Background: in a surgery trainer a small motor pushes back on the user's hand through one open gear stage. Design the large gear.
- It swings 40° each way about its bore.
- The pinion has 17 teeth, module 0.5, and sits 68 mm from the axis. The ratio is 15:1; peak tooth force is 47 N.
- It seats on an 18 mm spigot with two M3 screws, 14 mm either side of the axis, and a 4 mm dowel at 6 mm toward the pinion and 19 mm aside.
- A fixed polyurethane sleeve, 12 mm across, stands 44 mm from the axis on the pinion's side and must end the swing. A hand then pushes with 19.5 N m.
- Other parts begin 6 mm in front of its seat round the sleeve, and 8.5 mm in front of it at the screws, whose heads are 3 mm high.
- It should be light, and any gear must fit any unit.
- Two per trainer, 300 a year.

The ratio asks for 255 teeth on a full wheel, but only 80° is used. I keep a sector of 90°, which leaves about three teeth beyond the pinion at each end.

An arc slot, 13 mm wide at 44 mm radius, runs round the sleeve and ends the swing, so gear and stop are one piece. About 12.6 mm of rim remains between slot and teeth.

At the stop, friction under two M3 screws is not to be trusted with 19.5 N m. The dowel, 19.9 mm from the axis, takes 980 N; on 4.76 mm of plate that is 51 MPa. 7075 bears this easily and gives harder teeth than softer grades.

The blank is cut by laser. Bore and dowel hole are then reamed in one set-up, so that gears interchange, and the teeth are hobbed on the finished bore, so that they run true to it. Anodising protects the flanks.

The part in FreeCAD (millimetres):

```python
"""Sector."""

import math
import FreeCAD as App
import Part
from FreeCAD import Vector

SIDES = (-1, 1)  # left, right
CLEAR = {2: 2.4, 2.5: 2.9, 3: 3.4, 4: 4.5, 5: 5.5, 6: 6.6, 8: 9}  # ISO 273, medium
YAW_SWING = 40
MODULE = 0.5
SECTOR_TEETH = 255
BACKLASH = 0.03
SECTOR_T, SECTOR_HALF, SECTOR_HUB, SECTOR_BORE = 4.76, 45, (24, 12), 18  # the hub's half width and height
SECTOR_SCREW_R, SECTOR_DOWEL_AT, SECTOR_DOWEL = 14, (6, 19), 4  # the dowel takes the torque of a push against the buffer
BUFFER_R = 44
BUFFER_D = 12


def sin(degrees):
    return math.sin(math.radians(degrees))


def cos(degrees):
    return math.cos(math.radians(degrees))


def polar(radius, degrees):
    return Vector(radius * cos(degrees), radius * sin(degrees), 0)


def arc(a, b, c):
    return Part.Arc(a, b, c).toShape()


def prism(edges):
    return Part.Face(Part.Wire(edges)).extrude(Vector(0, 0, SECTOR_T))


def tooth_gaps(teeth, numbers):
    """Involute gaps, 20 degrees; a tooth stands on +X, and gap 0 follows it."""
    r = MODULE * teeth / 2
    base, (root, middle, tip) = r * cos(20), (r + k * MODULE for k in (-1.25, 0, 1.1))

    def involute(q):
        a = math.acos(min(base / q, 1))
        return math.degrees(math.tan(a) - a)

    def half(q):
        return 90 / teeth + math.degrees(BACKLASH / 2 / r) + involute(q) - involute(r)

    gap = prism([
        arc(polar(root, half(root)), polar(root, 0), polar(root, -half(root))),
        arc(*(polar(q, -half(q)) for q in (root, middle, tip))),
        arc(polar(tip, -half(tip)), polar(tip, 0), polar(tip, half(tip))),
        arc(*(polar(q, half(q)) for q in (tip, middle, root))),
    ])
    return [gap.rotated(Vector(0, 0, 0), Vector(0, 0, 1), (k + 0.5) * 360 / teeth) for k in numbers]


def sector_screws():
    return [(0, s * SECTOR_SCREW_R) for s in SIDES]


def arc_slot(radius, middle, swing, width):
    """The way of a pin."""
    inner, outer = radius - width / 2, radius + width / 2
    low, high = middle - swing, middle + swing
    return prism([
        arc(polar(outer, low), polar(outer, middle), polar(outer, high)),
        arc(polar(outer, high), polar(radius, high) + polar(width / 2, high + 90), polar(inner, high)),
        arc(polar(inner, high), polar(inner, middle), polar(inner, low)),
        arc(polar(inner, low), polar(radius, low) + polar(width / 2, low - 90), polar(outer, low)),
    ])


def hole(radius, x=0, y=0):
    return Part.makeCylinder(radius, SECTOR_T, Vector(x, y, 0))


def sector_blank():
    tip, (wide, high) = MODULE * (SECTOR_TEETH + 2) / 2, SECTOR_HUB
    points = [
        polar(tip, SECTOR_HALF),
        Vector(0, wide, 0),
        Vector(-high, wide - high, 0),
        Vector(-high, high - wide, 0),
        Vector(0, -wide, 0),
        polar(tip, -SECTOR_HALF),
    ]
    edges = [arc(polar(tip, -SECTOR_HALF), polar(tip, 0), polar(tip, SECTOR_HALF))]
    edges += [Part.LineSegment(a, b).toShape() for a, b in zip(points, points[1:])]
    blank = prism(edges)
    corners = [e for e in blank.Edges if e.BoundBox.ZLength > SECTOR_T / 2 and e.CenterOfMass.x < 1]
    blank = blank.makeFillet(5, corners)
    cuts = [arc_slot(BUFFER_R, 0, YAW_SWING, BUFFER_D + 1)]  # the buffer ends the swing
    cuts.append(hole(SECTOR_BORE / 2))
    cuts += [hole(CLEAR[3] / 2, x, y) for x, y in sector_screws()]
    cuts.append(hole(SECTOR_DOWEL / 2 + 0.01, *SECTOR_DOWEL_AT))
    return blank.cut(cuts)


count = math.ceil(SECTOR_HALF * SECTOR_TEETH / 360)
result = sector_blank().cut(tooth_gaps(SECTOR_TEETH, range(-count, count)))
Part.show(result)
```
